Lower fairing for the longest section of a flooding survey vehicle, 533 mm across, ten a year.

Datum is the section's middle on the hull axis. The joints lie 650 mm fore and aft, and their clamp bands reach 16 mm to either side of them. An upper fairing meets this one at axis height.

Two ASA strips, 8 mm thick, are bonded inside the fairing along its edges. They are held to the frame's aluminium side rails by M6 cap screws with 12 mm washers, driven straight up, at 146.5 and 439.5 mm fore and aft, 240 mm to each side. The heads sit 18 mm below the axis, far inside the skin, and must be reached from outside.

A Doppler log, 200 mm across, looks down at 405 mm forward. Its face is about 31 mm inside the skin, and its four beams spread at 20 degrees.

There is no pressure across the skin. It stands in full sun on deck. Tooling money is very short.

With no pressure to bear, the skin only has to keep its shape and stand the sun. ASA, 5 mm thick, does both.

The shape is a plain half cylinder. I form the sheet hot over a drum, so there is no mould to pay for, and cut its ends and all openings only afterwards, by a template set from the middle. A formed shell holds its length to 0.5% only; openings cut in the flat sheet could end up 2.2 mm off at the outer screws. It is 1,262 mm long, which leaves 3 mm to each band, and stands 0.5 mm back from the seam plane.

The screws are reached through eight openings, 13 mm along the hull and 44 round it. They look long because the skin is steep there: a 12 mm washer that moves straight up sweeps about 41 mm of it. Along the hull 13 mm is enough, even in the sun, when the skin grows about 3 mm a metre more than the frame and shifts the outer four by 1.3 mm. The washer has only 0.5 mm on each side, but it passes the skin some 70 mm below its seat, where the screw is loose and can be moved over. The key stays straight: 5 mm across its flats and 5.8 mm over its corners, it has 3.6 mm on each side.

The log gets a window 220 mm square with 20 mm corners. The beams start inside the log's 200 mm and spread by about 13 mm on their way through the skin; they point to the window's corners, where there is most room. It also lets the section flood and drain.

The part in CadQuery (millimetres):

```python
"""Energy belly, drawn upside down: x runs forward from the section's middle, and the keel lies toward +z. Half a turn about x brings it into place."""

import math
import cadquery as cq

HULL_R = 266.5
SKIN, SEAM = 5, 0.5  # fairing wall; half of the gap along the side seam
JOINTS = (1530, 2480, 3430, 4730, 5570)  # stations of the five bands
BAND_GAP = 19  # from a joint to the fairing's end
SHORT, LONG, PAYLOAD = JOINTS[1] - JOINTS[0], JOINTS[3] - JOINTS[2], JOINTS[4] - JOINTS[3]
COVER_SCREWS = {SHORT: (3, 270), LONG: (4, 293), PAYLOAD: (3, 300)}  # count and pitch on each side
KEY_HOLE = 13
KEY_SLOT = 44
KEY_ANGLE = 24.2
NAV_BACK = 4355
NAV_L = 260
NAV_X = NAV_BACK + NAV_L / 2
DVL_WINDOW = 220


def sin(angle):
    return math.sin(math.radians(angle))


def cos(angle):
    return math.cos(math.radians(angle))


def row_of(count, pitch):
    return [(k - (count - 1) / 2) * pitch for k in range(count)]


def window(x, angle, length, width, corner):
    """The cutter for an opening with radial walls; the angle is measured from the edge on +y toward the keel."""
    sections = []
    for r in (HULL_R - 50, HULL_R + 5):
        sketch = cq.Sketch().rect(length, 2 * r * math.tan(width / 2 / HULL_R)).vertices().fillet(corner)
        sections.append(sketch.moved(cq.Location((0, 0, r))))
    plane = cq.Plane((x, 0, 0), (1, 0, 0), (0, cos(angle), sin(angle)))
    return cq.Workplane(plane).placeSketch(*sections).loft(ruled=True)


def section_fairing(length, *openings):
    """Half a cylinder about the section's middle."""
    seam = math.degrees(SEAM / HULL_R)
    fairing = (
        cq.Workplane(cq.Plane((0, 0, 0), (1, 0, 0), (0, -sin(seam), cos(seam))))
        .moveTo(0, HULL_R - SKIN / 2)
        .rect(length - 2 * BAND_GAP, SKIN)
        .revolve(180 - 2 * seam, (0, 0, 0), (1, 0, 0))
    )
    keyways = [(x, angle, KEY_HOLE, KEY_SLOT, 6) for x in row_of(*COVER_SCREWS[length]) for angle in (KEY_ANGLE, 180 - KEY_ANGLE)]
    for opening in (*keyways, *openings):
        fairing = fairing.cut(window(*opening))
    return fairing


result = section_fairing(LONG, (NAV_X - JOINTS[2] - LONG / 2, 90, DVL_WINDOW, DVL_WINDOW, 20))
```
